Please design the upright plate that carries one wing root inside a survey aircraft's fuselage. y runs aft from the rear face of the joint frame, z up from the belly datum.

The plate is held in three frames, each 3 mm thick, by slots 3.2 mm wide, which run 0.1 mm past the heights given here at both ends: the joint frame at z 106 to 130; a frame at y 174 to 177, through which the plate slides from the front, at z 99 to 134; and one whose front face is at y 342, at z 102 to 114.

It holds a 22 mm sleeve at y 105.2, z 124.0; 8 mm pegs at y 145.2, z 123.8 and y 270.1, z 116.6; and a floating socket of 30 x 13 mm at y 228.1, z 119.4, tilted 1°, with 0.8 mm of float. A 16 mm block at the front, centred on z 128, pulls forward with 290 N. The wing presses down with 300 N in a landing. A 50 x 28 mm radio is taped on at y 46, z 114. 120 a year.

The sleeve decides the outline. Its hole reaches z 135, but the plate must slide through a slot that ends at z 134. So I keep everything behind y 174 within the slot and let the plate rise only ahead of it, to z 141 over the sleeve. That leaves 6 mm above the hole and 14 mm below.

I laser-cut it from 3 mm birch plywood: one cut places sleeve, pegs and socket relative to each other, which is what lets the wing slide on. The sleeve's hole is 22.2 mm, the pegs' holes are 8.3 mm, and the socket's opening is 31.6 x 14.6 mm for its float.

The front end reaches z 136 and backs the whole block. Its 290 N runs aft over a lightening window, in line with the strip above it, which is 16 mm high at its lowest: 290 / (16 x 3) = 6 MPa. Two more windows save weight further aft. The top slopes down toward the rear slot, and tabs at both ends are bonded into the frames.

The part in CadQuery (millimetres):

```python
"""Root plate. Carries the wing's sleeve, pegs and socket, and a radio; its front end takes the pull of an upper joint screw.
Drawn flat: x runs aft from the aircraft's nose, so that the brief's y 0 lies at x 416, and y is the brief's z."""

import cadquery as cq

PLY = 3
PLAY = 0.1  # each side of the sleeve in its hole
RING_Y = 413
WING_Y, WING_Z, INCIDENCE = 436, 114, 1
JOINER_AT = (85, 11.5)
SLEEVE_D = 22
LOCK_AT = (125, 12)
PEG_AT = (250, 7)
PEG_D = 8
PLUG_AT = (208, 9)
PLUG_SIZE = (26, 9)
PLUG_FLOAT = 0.8
BAY_Y = (593, 899)
BAY_FRAME_Y = 758
JOINT_SCREWS, JOINT_BLOCK = [(-63, 45), (63, 45), (-72, 128), (72, 128)], 16  # the upper two pull on a block each side of the joint
ROOT_PLATE_Z = (99, 134)
ROOT_TABS = ((106, 130), (102, 114))
WING = cq.Workplane("XY", origin=(WING_Y, WING_Z, 0)).transformed(rotate=(0, 0, -INCIDENCE))


def rect(u0, u1, v0, v1, r=0):
    block = cq.Workplane("XY", origin=(u0, v0, 0)).box(u1 - u0, v1 - v0, PLY, centered=False)
    return block.edges("|Z").fillet(r) if r else block


def plug_outline(grow):
    return cq.Sketch().rect(PLUG_SIZE[0] + 2 * grow, PLUG_SIZE[1] + 2 * grow).vertices().fillet(1.5 + grow)


y0, y1, y2, (z0, z1) = RING_Y + PLY, BAY_Y[0] - PLY, BAY_FRAME_Y, ROOT_PLATE_Z
plate = (
    cq.Workplane("XY")
    .polyline([(y0, z0), (y2, z0), (y2, 118), (665, z1), (y1, z1), (y1, z1 + 4), (545, z1 + 7), (500, z1 + 7), (y0, JOINT_SCREWS[-1][1] + JOINT_BLOCK / 2)])
    .close()
    .extrude(PLY)
    .union(rect(y0 - PLY, y0, *ROOT_TABS[0]))
    .union(rect(y2, y2 + PLY, *ROOT_TABS[1]))
    .cut(WING.pushPoints([JOINER_AT]).circle(SLEEVE_D / 2 + PLAY).extrude(PLY))
    .cut(WING.pushPoints([LOCK_AT, PEG_AT]).circle((PEG_D + 0.3) / 2).extrude(PLY))
    .cut(WING.center(*PLUG_AT).placeSketch(plug_outline(2 + PLUG_FLOAT)).extrude(PLY))
    .cut(rect(440, 498, 108, 122, 6))
    .cut(rect(600, 618, 107, 126, 5))
    .cut(rect(700, 745, 105, 114, 4))
)

result = plate
```
